- Backs up the overhanging edge of a steel blank that hangs on a vacuum gripper: if the blank rocks, its edge meets the finger.
- Datum: the inner of two M5 screws, at the underside of the gripper's bar. x outward, depths downward, in mm.
- Bar: 25 wide, ends at x 34. Screws at x 0 and 25, with lock nuts below, 8 across flats.
- Suction plate: its rim reaches x 42, between depths 28 and 31.
- A held blank's upper face lies at depth 33.7. The finger must not touch it in normal use.
- Load: blanks up to 1.6 kg, so about 25 N upward at the tip when one rocks.
- Dry workshop, 400 a year.

One strip with one bend does this job, laser-cut from 2 mm mild steel and blackened. Steel takes the small knocks from sharp blank edges better than soft aluminium.

The strip is 20 mm wide, within the bar. Its flat leg runs from x −9 to 32, so the bend begins clear of the outer lock nut's corners. From there it turns down by 68°, not 90°. The slope carries it past the suction plate's rim with about 1.7 mm to spare, and the flat leg can stay short under the bar.

The sloping leg is 31 mm long, which puts the tip at depth 32.0. That is 1.7 mm above a held blank.

At 25 N the lever from the outer screw to the tip is 21 mm. Across the screw's hole 14.5 mm of width remain, so the bending stress is 25 × 21 / (14.5 × 2² / 6) = 54 MPa, far below yield.

The model, in build123d:

```python
"""Edge finger. z points up; the brief's datum, the inner screw at the bar's underside, is at x = 430, z = 2."""

import math
from typing import NamedTuple
from build123d import *

CLEARANCE = {3: 3.4, 4: 4.5, 5: 5.5, 6: 6.6, 8: 9, 10: 11, 16: 17}
COUNTERBORE = {3: 6.2, 4: 8, 5: 10, 6: 11, 8: 15, 10: 18, 16: 32}
FINGER_SCREWS = (430, 455)
FINGER_T, FINGER_W, FINGER_DROP, FINGER_ANGLE = 2, 20, 31, 68  # its tip stays 1.7 above a sheet that is held


def top(z, x=0, y=0):
    return Plane((x, y, z), (1, 0, 0), (0, 0, 1))


def near(y, x=0, z=0):
    """Looks toward -y; its sketches are drawn in x and z."""
    return Plane((x, y, z), (1, 0, 0), (0, -1, 0))


def rounded(points):
    """A face within corners (x, y) or (x, y, radius)."""
    ends = []
    for before, here, after in zip(points[-1:] + points[:-1], points, points[1:] + points[:1]):
        p = Vector(*here[:2])
        if len(here) < 3:
            ends.append((p, None, p))
            continue
        a, b = (Vector(*before[:2]) - p).normalized(), (Vector(*after[:2]) - p).normalized()
        half = math.radians(a.get_angle(b)) / 2
        leg = here[2] / math.tan(half)
        ends.append((p + a * leg, p + (a + b).normalized() * (here[2] / math.sin(half) - here[2]), p + b * leg))
    edges = []
    for (start, middle, end), (following, _, _) in zip(ends, ends[1:] + ends[:1]):
        edges += [Edge.make_three_point_arc(start, middle, end)] if middle is not None else []
        edges += [Edge.make_line(end, following)] if (following - end).length > 1e-6 else []
    face = Face(Wire(edges))
    return face if face.normal_at().Z > 0 else -face


def turned(section, plane=Plane.XY):
    """A section of (radius, height) or (radius, height, corner radius), turned about a plane's normal."""
    return Solid.revolve(plane * (Plane.XZ * rounded(section)), 360, Axis(plane.origin, plane.z_dir))


class Holes(NamedTuple):
    """Like holes. depth is that of the full diameter; kind is drill, tap or ream; sink is the depth of a counterbore sink_d across."""
    name: str
    face: Plane
    spots: list
    d: float
    depth: float
    kind: str = "drill"
    through: bool = True
    pitch: float = 0
    sink: float = 0
    sink_d: float = 0
    drilled: float = 0
    point: int = 140

    @property
    def drill_d(self):
        d = self.d - {"drill": 0, "tap": self.pitch, "ream": 0.2}[self.kind]
        return round(d + 0.01, 1) if d <= 13 else round(2 * d) / 2

    @property
    def drill_depth(self):
        return self.drilled or self.depth + (0 if self.through else {"drill": 0, "tap": 3 * self.pitch, "ream": 1}[self.kind])

    def tools(self):
        r, core, deep = self.d / 2, self.drill_d / 2, self.drill_depth
        wall = [(r, -self.depth)] + ([(core, -self.depth), (core, -deep)] if deep > self.depth else [])
        floor = [(0, -deep if self.through else -deep - core / math.tan(math.radians(self.point / 2)))]
        mouth = [(self.sink_d / 2, 0), (self.sink_d / 2, -self.sink), (r, -self.sink)] if self.sink else [(r, 0)]
        tool = turned([(0, 0), *mouth, *wall, *floor])
        return [self.face.location * Pos(u, v) * tool for u, v in self.spots]


def cleared(name, face, spots, m, depth, sink=0):
    return Holes(name, face, spots, CLEARANCE[m], depth, sink=sink, sink_d=COUNTERBORE[m])


def machine(*features):
    """Takes the features out of the part that is being built."""
    for feature in features:
        add(feature.tools(), mode=Mode.SUBTRACT)


FINGER_X = (FINGER_SCREWS[0] - 9, FINGER_SCREWS[1] + 7)  # the flat leg, up to the bend

t, a = FINGER_T, math.radians(FINGER_ANGLE)
with BuildPart() as finger:
    with BuildSketch(near(FINGER_W / 2)):
        with BuildLine():
            leg = Line((FINGER_X[0], t / 2), (FINGER_X[1], t / 2))
            bend = JernArc(leg @ 1, (1, 0), 1.5 * t, -FINGER_ANGLE)
            Line(bend @ 1, bend @ 1 + Vector(math.cos(a), -math.sin(a)) * FINGER_DROP)
        trace(line_width=t)
    extrude(amount=FINGER_W)
    machine(cleared("screws", top(t), [(x, 0) for x in FINGER_SCREWS], 5, t))

result = finger.part
```
